Datum: the middle of a moving table's top; x forward, y to the side, z up.

- Carries the vertical axis of a small placing robot, out in front of and beside the table.
- Table: 70 mm in x, 116 in y; M5 threads at x ±17, y ±35; 6 mm dowels at x 0, y ±35.
- Vertical axis: a flat plate 64 mm wide, centred at x 90, whose back lies at y 59. It has M5 threads at x 67 and 113, z 18 and 40, and pressed-in 6 mm dowels at x 67 and 113, z 29.
- That axis weighs about 2.5 kg. Its nozzle, at x 90, y 146, can push up with 500 N if it strikes something. The drives under the table can push it sideways with 500 N too, and its lowered tip lies 316 mm below the datum.
- A cable post (M6 stud, 10 mm) stands at the datum, and an M4 earth screw at x 25, y 10.
- Five a year.

The bracket is an L: a 10 mm foot on the table and a 12 mm upright along one side, 50 mm high. The upright runs the full 152 mm, from near the table's rear to the front of the vertical axis. It thus stiffens the foot where that leaves the table.

The worst case is a lowered nozzle that strikes sideways. Its 500 N act 321 mm below the middle of the foot's thickness and bend the foot with 160 N m. The foot is held only over the table, where it is 65 mm long. The holes of a screw row leave 48 mm of that, so the modulus is 48 x 10² / 6 = 800 mm³ and the stress 200 MPa. 6061-T6 yields at 240 MPa or more, so the bracket holds, but with little to spare: after such a crash, check that the upright is still square. Ahead of the table the same moment twists the L, with about 40 MPa of shear. A nozzle that strikes from above pushes 111 mm from the nearer screw row, which makes 56 N m and 69 MPa.

The foot's front corner is cut off at a slant, since it would only add moving weight. Ten millimetres also take the cable post's whole stud.

Milling it from one block keeps foot and upright square. Dowel holes in both let the head come off and return without new teaching.

The model, in CadQuery:

```python
"""Head bracket."""

import cadquery as cq


def pair(v):
    return (-v, v)


def grid(xs, ys):
    return [(x, y) for x in xs for y in ys]


CLEARANCE = {2.5: 2.9, 3: 3.4, 4: 4.5, 5: 5.5, 6: 6.6, 8: 9}  # ISO 273 medium
DOWEL_SLIP = 0.02
TABLE_SPOTS = grid(pair(17), pair(35))
TABLE_DOWELS = grid((0,), pair(35))
HEAD_AHEAD, HEAD_BRACKET_Y, HEAD_BRACKET_H, HEAD_BRACKET_FOOT = 90, (47, 59), 50, 10
HEAD_SPOTS, HEAD_DOWELS = grid(pair(23), (18, 40)), grid(pair(23), (29,))
Z_PLATE_W = 64
HEAD_EARTH_AT = (25, 10)

back, front, (inner, outer) = -30, HEAD_AHEAD + Z_PLATE_W / 2, HEAD_BRACKET_Y

foot = (
    cq.Workplane("XY")
    .polyline([(back, -44), (-back, -44), (front, inner - 8), (front, outer), (back, outer)])
    .close()
    .extrude(HEAD_BRACKET_FOOT)
    .faces(">Z")
    .workplane(origin=(0, 0, 0))
    .pushPoints(TABLE_SPOTS)
    .hole(CLEARANCE[5])
    .pushPoints([(0, 0)])
    .hole(6)  # cable post
    .pushPoints([HEAD_EARTH_AT])
    .hole(4)
    .pushPoints(TABLE_DOWELS)
    .hole(6 + DOWEL_SLIP)
)

wall = (
    cq.Workplane("XZ", origin=(HEAD_AHEAD, inner, 0))
    .moveTo(back - HEAD_AHEAD, 0)
    .rect(front - back, HEAD_BRACKET_H, centered=False)
    .extrude(inner - outer)
    .pushPoints(HEAD_SPOTS)
    .hole(CLEARANCE[5])
    .pushPoints(HEAD_DOWELS)
    .hole(6 + DOWEL_SLIP)
)

result = foot.union(wall)
```
